Three of these lie side by side, 156 mm apart, under a robot's vacuum gripper; each is at once the chamber and the carrier for 21 suction cups, at up to 0.75 bar below the air outside. The cups have G1/4 threads 9.5 mm long and stand on a 52 mm grid, three across and seven along. Two beams cross the top and hold it by M8 T-nuts for 8 mm slots, also on a 52 mm pitch. A vacuum switch with a G1/4 thread sits on top, halfway along and 26 mm off the centre line, and both ends are closed by caps on gaskets with four M6 screws at ±68 and ±20 mm. Each cup pulls up to 66 N; yearly need 3,000.

Chamber, slots and screw lands all run lengthwise, so one extruded section of 6063-T6 gives them together, and 3,000 pieces a year carry the cost of a die. The section is 155 × 58 mm, which leaves 1 mm between neighbours, and it is sawn to 364 mm, seven cup pitches.

The floor is 10 mm thick, to hold the whole thread of a cup. Vacuum on its 142 mm span bends it with only about 10 MPa, the tapped holes allowed for.

Three T-slots lie on top above the cup rows. The chamber's roof drops under them to leave 4.8 mm, and rises between them, where the switch's port goes through 9 mm. The chamber's corners are cut off, so that solid metal remains for the end screws, tapped 16 mm deep. A shallow groove runs along each side.

The model, in build123d:

```python
"""Suction profile. Its length runs along z, its top looks to +y and the cups to -y; the origin is the middle of the piece."""

import math
from dataclasses import dataclass
from build123d import *

PITCHES = {3: 0.5, 4: 0.7, 5: 0.8, 6: 1, 8: 1.25, 10: 1.5, 12: 1.75, 16: 2, 20: 2.5}
G14 = (13.16, 1.337)


def grid(xs, ys):
    return tuple((x, y) for x in xs for y in ys)


CUP_PITCH = 52
CUP_ROWS = 3
CUPS_A_ROW = 7
PROFILE_W, PROFILE_H, PROFILE_L, PROFILE_Y = CUP_ROWS * CUP_PITCH - 1, 58, CUPS_A_ROW * CUP_PITCH, -12
PROFILE_X = tuple(k * CUP_ROWS * CUP_PITCH for k in (-1, 0, 1))
SLOT_LIP, SLOT_DEEP = 4.5, 12.2  # T-slot 8
CAP_SPOTS = grid((-68, 68), (-20, 20))
CUP_SPOTS = grid((-CUP_PITCH, 0, CUP_PITCH), [(k - CUPS_A_ROW // 2) * CUP_PITCH for k in range(CUPS_A_ROW)])
SWITCH_AT = (-182, -12)


def up(z, x=0, y=0):
    return Plane((x, y, z), (1, 0, 0), (0, 0, 1))


def down(z, x=0, y=0):
    return Plane((x, y, z), (1, 0, 0), (0, 0, -1))


def left(y, x=0, z=0):
    return Plane((x, y, z), (1, 0, 0), (0, 1, 0))


def right(y, x=0, z=0):
    return Plane((x, y, z), (1, 0, 0), (0, -1, 0))


def outline(*corners):
    """A polygon; a third number rounds that corner."""
    with BuildSketch() as sketch:
        Polygon(*[c[:2] for c in corners], align=None)
        for x, y, radius in (c for c in corners if len(c) > 2):
            fillet(sketch.vertices().sort_by_distance((x, y, 0))[0], radius)
    return sketch.sketch


def prism(plane, sketch, height, taper=0, mode=Mode.ADD):
    return extrude(plane * sketch, amount=height, taper=taper, mode=mode)


def turn(plane, profile, mode=Mode.ADD):
    """A profile of (radius, height) corners, revolved about the plane's normal."""
    return revolve(plane.location * Plane.XZ.location * outline(*profile), Axis(plane.origin, plane.z_dir), mode=mode)


@dataclass(frozen=True)
class Holes:
    """Holes from the plane down. sink: diameter and height of a counterbore above the plane; cone: diameter of a countersink; point: the drill's angle."""
    plane: Plane
    spots: tuple
    d: float
    depth: float
    pitch: float = 0
    through: bool = False
    sink: tuple = None
    cone: float = 0
    reamed: bool = False
    point: float = 140

    @property
    def drill(self):
        core = self.d - self.pitch - 0.3 * self.reamed
        return round(core * 2) / 2 if core > 13 else round(core + 0.01, 1)

    @property
    def drilled(self):
        return self.depth + (0 if self.through else 3 * self.pitch + 2 * self.reamed)

    def tools(self):
        r, core = self.d / 2, self.drill / 2
        mouth = [(0, 0), (self.cone / 2, 0), (r, r - self.cone / 2)] if self.cone else [(0, 0), (r, 0)]
        if self.sink:
            mouth = [(0, self.sink[1]), (self.sink[0] / 2, self.sink[1]), (self.sink[0] / 2, 0), *mouth[1:]]
        run_out = [(core, -self.depth), (core, -self.drilled)] if self.drilled > self.depth else []
        point = 0 if self.through else core / math.tan(math.radians(self.point / 2))
        hole = turn(Plane.XY, [*mouth, (r, -self.depth), *run_out, (0, -self.drilled - point)], Mode.PRIVATE)
        return [place * hole for place in self.places()]

    def places(self, lift=0):
        return [self.plane.location * Pos(x, y, lift) for x, y in self.spots]


def tapped(plane, spots, size, depth, through=False):
    return Holes(plane, spots, size, depth, PITCHES[size], through)


def each(cuts):
    return [cut for entry in cuts.values() for cut in (entry if isinstance(entry, list) else [entry])]


def machine(cuts):
    """Takes the holes out of the part that is being built."""
    for cut in each(cuts):
        add(cut.tools(), mode=Mode.SUBTRACT, clean=False)


CHAMBER = ((-58, -19, 3), (58, -19, 3), (71, -8, 3), (71, 8, 3), (62, 12, 3), (39, 12, 2), (39, 20, 2), (13, 20, 2), (13, 12, 2),
           (-13, 12, 2), (-13, 20, 2), (-39, 20, 2), (-39, 12, 2), (-62, 12, 3), (-71, 8, 3), (-71, -8, 3))  # the vacuum room of a suction profile


def profile_corners():
    """A suction profile's outside: three T-slots on top, and a groove along each side."""
    w, h = PROFILE_W / 2, PROFILE_H / 2
    slot = [(4, h), (4, h - SLOT_LIP), (8, h - SLOT_LIP), (8, h - SLOT_DEEP)]
    side = [(w - 2, -h), (w, 2 - h), (w, -3), (w - 2.5, -3), (w - 2.5, 3), (w, 3), (w, h - 2), (w - 2, h)]
    slots = [(x + u, v) for x in (CUP_PITCH, 0, -CUP_PITCH) for u, v in slot + [(-u, v) for u, v in slot[::-1]]]
    return side + slots + [(-u, v) for u, v in side[::-1]]


PROFILE_CUTS = {
    "cups": Holes(right(-PROFILE_H / 2), CUP_SPOTS, G14[0], 12, G14[1], through=True),
    "gauge port": Holes(left(PROFILE_H / 2), ((SWITCH_AT[0] - PROFILE_X[0], SWITCH_AT[1] - PROFILE_Y),), G14[0], 10, G14[1], through=True),
    "cap screws": [tapped(up(PROFILE_L / 2), CAP_SPOTS, 6, 16), tapped(down(-PROFILE_L / 2), CAP_SPOTS, 6, 16)],
}

with BuildPart() as profile:
    prism(up(-PROFILE_L / 2), outline(*profile_corners()), PROFILE_L)
    prism(up(-PROFILE_L / 2), outline(*CHAMBER), PROFILE_L, mode=Mode.SUBTRACT)
    machine(PROFILE_CUTS)

result = profile.part
```
